- Closes the underside of a tracked robot's electronics box, carries the electronics and takes their heat.
- Datum: middle of the front edge; x back, y right, mm.
- Lies under end walls at x 0–12 and 283–295, and under side ledges from y ±125 to ±137 that end at x 354.3, in inside corners of radius 5.5. Their M4 threads: x 6 and 289 at y 0, ±97; x 50.5, 147.5, 244.5, 339 at y ±130.5. Flange sealant closes the joint with walls and ledges.
- Units on M3 screws (centre; pattern x by y): two servo drives (162, ±85; 52 x 64), converter (74, 0; 66 x 50), network switch (166, 22; 48 x 36), contactor (164, -28; 54 x 25), two resistors (98, ±100.5; 30 apart in x), computer (238, 77; 58 x 82), power board (239, -44; 66 x 134, plus the middles of its long sides).
- May ground on a stone with the whole 490 N.
- Rain, grit, -10 to 45 °C. Five a year.

The floor is a heat sink, a skid and a mounting plate at once, so I make it one flat plate of 6061-T6, milled and anodised. It is 354 x 273.4 mm, which leaves 0.3 mm to each ledge's edge.

The stone sets the thickness. Taken as a strip only 100 mm wide across the 250 mm span, 6 mm gives 490 x 250 / 4 / (100 x 6² / 6) = 51 MPa, against about 270 at yield. Six millimetres also gives the 34 M3 holes twelve turns of thread, so the units need no nuts underneath. These threads go right through, so their screws need thread lock to keep water out.

Fourteen M4 screws hold the plate. Their heads sit in counterbores 3 deep from below, which leaves 3 mm under each head. Ordinary cap screws, with heads 4 high, would stand 1 mm proud of them: a stone that slides along the skid would catch on the heads and wear their sockets. So I take low-head screws, M4 x 12 to DIN 7984, with heads 2.8 high, which lie 0.2 mm below the surface. They reach 9 mm into walls and ledges.

The model, in build123d:

```python
"""Floor. X is 0 at 74 mm behind the front edge, so the brief's x is this x plus 74. Z is up, with the underside at 0."""

from build123d import *

CLEAR = {2: 2.4, 3: 3.4, 4: 4.5, 5: 5.5, 6: 6.6, 8: 9}
DOWN = (Align.CENTER, Align.CENTER, Align.MAX)


def corners(x, y):
    return [(x, y), (-x, y), (-x, -y), (x, -y)]


def around(centres, points):
    return [(cx + x, cy + y) for cx, cy in centres for x, y in points]


HULL_FRONT = -74
BOX_REAR = 221
HULL_HALF = 147
SIDE_T = 22
WALL_T = 12
DECK_T = 6
INSIDE_HALF = HULL_HALF - SIDE_T
LEDGE, SEAM = 12, 0.3
FLOOR_REAR = 280
PLATE_CORNER = 5.5
COUNTERBORE = {2: 4.2, 3: 6, 4: 7.5, 5: 9, 6: 11}
WALL_X = (HULL_FRONT + WALL_T / 2, BOX_REAR - WALL_T / 2)
DECK_SCREW_PITCH, DECK_SCREW_Y = 97, 130.5
FLOOR_SCREW_SINK = 3  # for low-head screws, DIN 7984 M4 x 12, with heads 2.8 high: none stands proud of the skid
LEDGE_SCREW_X = [sum(WALL_X) / 2 + k * DECK_SCREW_PITCH for k in (-1, 0, 1)]
END_SCREW_Y = [k * DECK_SCREW_PITCH for k in (-1, 0, 1)]
DECK_SCREWS = [(x, y) for x in WALL_X for y in END_SCREW_Y] + [(x, s * DECK_SCREW_Y) for x in LEDGE_SCREW_X for s in (-1, 1)]
FLOOR_TAIL_X = FLOOR_REAR - 15
FLOOR_SCREWS = DECK_SCREWS + [(FLOOR_TAIL_X, s * DECK_SCREW_Y) for s in (-1, 1)]
SERVO_AT = [(88, -85), (88, 85)]
SERVO_SCREWS = corners(26, 32)
CONVERTER_AT = (0, 0)
CONVERTER_SCREWS = corners(33, 25)
NETWORK_AT = (92, 22)
NETWORK_SCREWS = corners(24, 18)
CONTACTOR_AT = (90, -28)
CONTACTOR_SCREWS = corners(27, 12.5)
RESISTOR_AT = [(24, -100.5), (24, 100.5)]
RESISTOR_SCREWS = [(-15, 0), (15, 0)]
POWER_AT = (165, -44)
POWER_SCREWS = [*corners(33, 67), (33, 0), (-33, 0)]
COMPUTER_AT = (164, 77)
COMPUTER_SCREWS = corners(29, 41)
FLOOR_M3 = (around(SERVO_AT, SERVO_SCREWS) + around([CONVERTER_AT], CONVERTER_SCREWS) + around([NETWORK_AT], NETWORK_SCREWS)
            + around([CONTACTOR_AT], CONTACTOR_SCREWS) + around(RESISTOR_AT, RESISTOR_SCREWS) + around([COMPUTER_AT], COMPUTER_SCREWS))
POWER_POSTS = around([POWER_AT], POWER_SCREWS)


def at(points, z=0, frame=Plane.XY):
    return [frame.location * Pos(x, y, z) for x, y in points]


def under(points, z=0, frame=Plane.XY):
    return [place * Rot(180, 0, 0) for place in at(points, z, frame)]


def holes(places, d, depth):
    with Locations(*places):
        Cylinder(d / 2, depth, align=DOWN, mode=Mode.SUBTRACT)


def slab(sketch, thickness, points=(), d=0):
    with BuildPart(mode=Mode.PRIVATE) as flat:
        extrude(sketch, amount=thickness)
        if points:
            holes(at(points, thickness), d, thickness)
    return flat.part


def plate_outline(rear):
    half = INSIDE_HALF + LEDGE - SEAM
    with BuildSketch(mode=Mode.PRIVATE) as outline:
        with Locations(((HULL_FRONT + rear) / 2, 0)):
            Rectangle(rear - HULL_FRONT, 2 * half)
        fillet(outline.vertices().group_by(Axis.X)[-1], PLATE_CORNER)
    return outline.sketch


with BuildPart() as floor:
    add(slab(plate_outline(FLOOR_REAR), DECK_T, FLOOR_SCREWS, CLEAR[4]))
    holes(under(FLOOR_SCREWS), COUNTERBORE[4], FLOOR_SCREW_SINK)
    holes(under(FLOOR_M3 + POWER_POSTS), 3, DECK_T)

result = floor.part
```
